Two 4 mm wire ropes leave a drum, turn through 120° and run down into a telescopic column that carries an X-ray head. This pulley turns them. One rope carries the weight, up to 0.90 kN; the other is a safety rope with 40 N in it until the first one breaks.

The ropes run 28 mm apart, at 40 mm from the pulley's axis. On the drum, 294 mm away, each wanders between 4 and 32 mm from the middle as it winds. The axle is a fixed 10 mm shoulder screw between two lugs whose inner faces are 42 mm apart. A plate lies 46 mm below the axis. If the drive stalls at its peak, the tension could reach 3.6 kN; say whether the pulley survives that.

Expect about 200,000 lifts in ten years, indoors, with no relubrication. Quantity: 120 a year.

The 40 mm rope radius gives a ratio of 20 to the rope's diameter. I turn the pulley from 6061-T6 bar, 40 mm wide, which leaves 1 mm for a shim at each lug.

Both grooves are 7.1 mm wide at the rim and 5 mm deep, so the rim stands 1 mm over the rope. That doesn't keep a slack rope in: the lugs must also carry a keeper across both grooves, 1 mm off the rim, where the ropes run on and where they run off. The rim's diameter of 86 mm clears the plate by 3 mm.

A flat floor would flatten a loaded rope, so each groove has a round one of 2.2 mm radius. Parallel walls would ruin the ropes too, since the rope comes in at up to 18 / 294, or 3.5°: where it crosses the rim, 16 mm before it touches down, it is 1.0 mm off line, and a groove 4.6 mm wide would have only 0.3 mm to spare. The flanks therefore open at 45° to each other, which gives the rope 1.5 mm at each side there. It may lean on a smooth flank, but it stays off the rim's edge.

Two 6000 bearings, to be ordered sealed, sit in 8 mm deep seats, one in each face, against a shoulder with a 23 mm bore. The loaded rope runs almost over one of them. Its resultant is 0.90 × 1.73 = 1.6 kN, of which that bearing takes 94%, or 1.5 kN; its static rating is about 2 kN.

A stall at 3.6 kN would put 5.8 kN on it and dent the races. The pulley doesn't cover that case, so the drive's current must be limited over the whole travel, since a rising head can catch on something anywhere. The rope may pull 2 / (1.73 × 0.94) = 1.2 kN at most.

The model, in CadQuery:

```python
"""Rope pulley."""

import math
import cadquery as cq

SNUG = 0.012
ROPE_D = 4
ROPE_X = 14
PULLEY_D = 80
PULLEY_W = 40
FLOOR_R, FLANKS = 2.2, 45  # a groove's round floor, which doesn't flatten the rope, and the angle between its flanks, which keep a slanting rope off the rim's edge

lean, rim = math.radians(FLANKS / 2), PULLEY_D / 2 + 3
centre = PULLEY_D / 2 - ROPE_D / 2 + FLOOR_R  # of the round floor
point = centre - FLOOR_R / math.sin(lean)  # where the flanks would meet, under the round floor
mouth = (rim - point) * math.tan(lean)
floor_r, floor_z = centre - FLOOR_R * math.sin(lean), FLOOR_R * math.cos(lean)  # where the floor runs into the flanks

w, seat = PULLEY_W / 2, (26 - SNUG) / 2  # two bearings 6000

# A half section (r, z) revolved about z
section = cq.Workplane("XZ").moveTo(13.5, -w).lineTo(rim, -w)
for s in (-ROPE_X, ROPE_X):
    section = (
        section.lineTo(rim, s - mouth)
        .lineTo(floor_r, s - floor_z)
        .threePointArc((centre - FLOOR_R, s), (floor_r, s + floor_z))
        .lineTo(rim, s + mouth)
    )

result = (
    section.lineTo(rim, w)
    .lineTo(13.5, w)
    .lineTo(seat, w - 0.5)
    .lineTo(seat, w - 8)
    .lineTo(11.5, w - 8)
    .lineTo(11.5, 8 - w)
    .lineTo(seat, 8 - w)
    .lineTo(seat, 0.5 - w)
    .close()
    .revolve(360, (0, 0, 0), (0, 1, 0))
)
```
